Two wheel arms of a patrol robot swing on bearings that share one fixed aluminium sleeve. This part clamps the bearings' inner rings in place. All heights count outward from the outer face of the outer bearing's inner ring, on which the part lands.

- Inner ring: bore 70 mm, outside 77.5 mm.
- The sleeve's 70 mm journal ends at 1.5 mm, in a flat face with a 26 mm bore. With all widths at their least, the ring face lies 0.32 mm lower against it.
- The sleeve's end has four M4 threads on a 52 mm circle.
- A shaft 17 mm across turns through the middle. A pulley 48 mm across turns with it from 5.5 mm upward.
- The rings must stay shut under 30 N m of cocking, at every tolerance.
- Outdoors, splashed. We need 200 a year.

It has to press on the rings before it can reach the sleeve, so it is a shallow cup. Its rim, 74 mm outside and 70.1 mm inside, lands on the inner ring, and its floor starts at 2 mm, 0.5 mm clear of the sleeve. If the stack is 0.32 mm short, 0.18 mm is still left before the screws are tightened.

Opening the joint at 30 N m takes a clamp of less than 2 x 30 / 0.036 = 1.7 kN. Four M4 screws at 1.5 N m give about 7.5 kN. The floor can only be 3 mm thick, because the pulley starts at 5.5 mm and the cup is 5 mm high. The screws pull 10 mm inside the rim, which bends the floor to roughly 500 MPa at the edge of its 22 mm hole, with further peaks at the screw holes. Mild steel would yield, so it is turned from quenched and tempered 42CrMo4, which yields at 650 MPa in bar of this size.

The same pull sinks the floor about 0.4 mm at the edge of the sleeve's bore. With the stack at full size it stays just clear. With the shortest stack it touches the sleeve there once the screws pull 7.5 x 0.18 / 0.4 = 3.4 kN. By then the rings carry all of that, twice the 1.7 kN, so they stay shut.

The heads are countersunk to pass under the pulley. A 22 mm hole clears the shaft. Zinc plating protects it.

The part in CadQuery (millimetres):

```python
"""Pivot cap. Its rim clamps the inner rings of both arms' bearings; its four screws take 1.5 N m, and its floor springs."""

import cadquery as cq

CLEAR = {3: 3.4, 4: 4.5, 5: 5.5, 6: 6.6, 8: 9}
SINK = {3: 6.9, 4: 9.2, 5: 11.4}  # ISO 10642 heads
TUB_Y = 70
REDUCER_BOLTS = 52
ARM_Y = 89.5
ARM_T = 27
EYE_SHOULDER = 2
PIVOT_BEARING, PIVOT_SHOULDER_D = (70, 86, 8, 77.5), 74  # crossed roller ring RA7008: bore, outside, width, inner ring; it bears 370 N m of cocking, and a skid turn brings 30
SLEEVE_L = 32.5
PIVOT_CAP_T = 3
CAP_DRAW = 0.5  # the pivot cap stands so far off the sleeve's end; both rings and the turned lengths can be 0.32 short at worst

EYE_GAP = ARM_T - 2 * (EYE_SHOULDER + PIVOT_BEARING[2])
PIVOT_STACK = [ARM_Y - TUB_Y + s * (EYE_GAP / 2 + PIVOT_BEARING[2]) for s in (-1, 1)]  # both inner rings and their spacer, from the sleeve's shoulder to the cap
CAP_FLOOR = SLEEVE_L + CAP_DRAW - PIVOT_STACK[1]
CAP_L = CAP_FLOOR + PIVOT_CAP_T
PIVOT_CAP = [
    (PIVOT_SHOULDER_D / 2, 0),
    (PIVOT_SHOULDER_D / 2, CAP_L),
    (22 / 2, CAP_L),
    (22 / 2, CAP_FLOOR),
    ((PIVOT_BEARING[0] + 0.1) / 2, CAP_FLOOR),
    ((PIVOT_BEARING[0] + 0.1) / 2, 0.4),
    ((PIVOT_BEARING[0] + 0.9) / 2, 0),
]

result = (
    cq.Workplane("XZ")
    .polyline(PIVOT_CAP)
    .close()
    .revolve(360, (0, 0, 0), (0, 1, 0))
    .faces(">Z")
    .workplane(origin=(0, 0, CAP_L))
    .polarArray(REDUCER_BOLTS / 2, 0, 360, 4)
    .cskHole(CLEAR[4], SINK[4], 90)
)
```
